Design the shell that holds a zoom camera and swivels in a fork at the front of a pipe robot. The datum is where the viewing axis crosses the swivel axis.

- Camera block: 30 x 30 mm, from 32 mm ahead to 18 mm behind.
- Front cover: joint 33 mm ahead, 72 mm across, spigot 50.8 x 3 mm, O-ring 51 x 1.5 mm, four M2.5 screws at ±24.8 mm along the swivel axis and ±20.5 mm across it.
- Fork: cheeks 58.6 mm apart, back wall 59.5 mm away.
- Trunnions: 15 mm across, their ends 27 mm from the datum on both sides, each with three M2 screws on a 9.2 mm circle, one of them toward the front.
- Wires enter along the swivel axis. Their plugs need a slot of 7 x 4 mm.
- Gas at 0.5 bar, 5 m of water.
- 100 a year.

The shell's back is a dome round the datum, 36 mm in radius, with a 0.4 mm step at the rear. It clears the fork's back wall at every angle. The shell is turned from aluminium 6061-T6. Two flats, 58 mm apart, are then milled and leave 0.3 mm to each cheek.

The camera block is 42.4 mm across its corners, so the bore is 44 mm. It ends 20 mm behind the axis, 2 mm past the block. The mouth widens to 51 mm for the cover's spigot, with a step for its O-ring.

Each flat has a trunnion seat 15 mm wide and 2 mm deep. The M2 holes break through into the bore. An O-ring groove, 12 to 14.8 mm across, runs outside them and the wire slot, and seals both.

The slot sits 1.5 mm toward the rear. Centred, it would reach 3.5 mm forward and leave 0.1 mm to the front screw hole.

Both sides are cut alike.

CAD program (CadQuery, mm):

```python
"""Head. Looks along z; the swivel axis is x."""

from math import cos, radians, sin, sqrt, atan2, pi
import cadquery as cq

PITCH = {2: 0.4, 2.5: 0.45, 3: 0.5, 4: 0.7, 5: 0.8, 6: 1, 8: 1.25}  # ISO 261, coarse
EDGE = 0.3  # broken edge
RING_GROOVE = 2
RING_DEPTH = 1.15
B6702 = (15, 21, 4)
HEAD_D = 72
HEAD_W = 58
HEAD_SEAM = 33
DOME_SEAM = -22
DOME_STEP = 0.4
HEAD_BORE = 44
HEAD_FLOOR = -20
HEAD_MOUTH = 51
TRUNNION_SINK = 2
TRUNNION_PCD = 9.2
HEAD_WAY = (4, 7)
HEAD_GROOVE = (12, 14.8)
HEAD_GROOVE_DEPTH = 0.75
BEZEL_SCREWS = [(a * 24.8, b * 20.5) for a in (1, -1) for b in (1, -1)]
SIDES = (1, -1)


def holes(place, points, *steps):
    """Stepped holes, (diameter, depth) from the mouth inward, down the -z of the workplane."""
    tool = cq.Workplane(place)
    for d, depth in steps:
        tool = tool.union(cq.Workplane(place).pushPoints(points).circle(d / 2).extrude(-depth))
    return tool


def tapped(d, depth):
    """The steps of a blind tapped hole."""
    return (d, depth), (d - PITCH[d], depth + 2 * PITCH[d])


def on_circle(r, angle):
    return r * cos(angle), r * sin(angle)


HEAD_TOP = cq.Plane((0, 0, HEAD_SEAM), (1, 0, 0), (0, 0, 1))
HEAD_SIDES = [cq.Plane((s * HEAD_W / 2, 0, 0), (0, 0, 1), (s, 0, 0)) for s in SIDES]

radius = HEAD_D / 2
cap = radius - DOME_STEP  # the dome steps in at its seam
inner, outer = ((sqrt(r**2 - DOME_SEAM**2), DOME_SEAM) for r in (cap, radius))
inner_angle = atan2(inner[1], inner[0])
outer_angle = atan2(outer[1], outer[0])

head = (
    cq.Workplane("XZ")
    .moveTo(0, -cap)
    .threePointArc(on_circle(cap, (inner_angle - pi / 2) / 2), inner)
    .lineTo(*outer)
    .threePointArc(on_circle(radius, outer_angle / 2), (radius, 0))
    .lineTo(radius, HEAD_SEAM - EDGE)
    .lineTo(radius - EDGE, HEAD_SEAM)
    .lineTo(0, HEAD_SEAM)
    .close()
    .revolve(360, (0, 0, 0), (0, 1, 0))
    .intersect(cq.Workplane().box(HEAD_W, 2 * HEAD_D, 2 * HEAD_D))
)

# bore, trunnion seats with their seal grooves, and slots that pass the plugs
head = head.cut(
    holes(
        HEAD_TOP,
        [(0, 0)],
        (HEAD_MOUTH + 2 * RING_GROOVE, RING_DEPTH),
        (HEAD_MOUTH, 5),
        (HEAD_BORE, HEAD_SEAM - HEAD_FLOOR),
    )
)
head = head.cut(holes(HEAD_TOP, BEZEL_SCREWS, *tapped(2.5, 5.5)))
for side in HEAD_SIDES:
    head = head.cut(holes(side, [(0, 0)], (B6702[0], TRUNNION_SINK)))
head = head.faces("<X or >X").edges(cq.selectors.RadiusNthSelector(0)).chamfer(EDGE)

ring = [on_circle(TRUNNION_PCD / 2, radians(a)) for a in (0, 120, 240)]
for side in HEAD_SIDES:
    groove = (
        cq.Workplane(side)
        .circle(HEAD_GROOVE[1] / 2)
        .circle(HEAD_GROOVE[0] / 2)
        .extrude(-TRUNNION_SINK - HEAD_GROOVE_DEPTH)
    )
    way = (
        cq.Workplane(side)
        .pushPoints([((HEAD_WAY[0] - HEAD_WAY[1]) / 2, 0)])
        .slot2D(HEAD_WAY[1], HEAD_WAY[0])
        .extrude(-10)
    )
    head = head.cut(holes(side, ring, (2, 10))).cut(groove).cut(way)

result = head
```
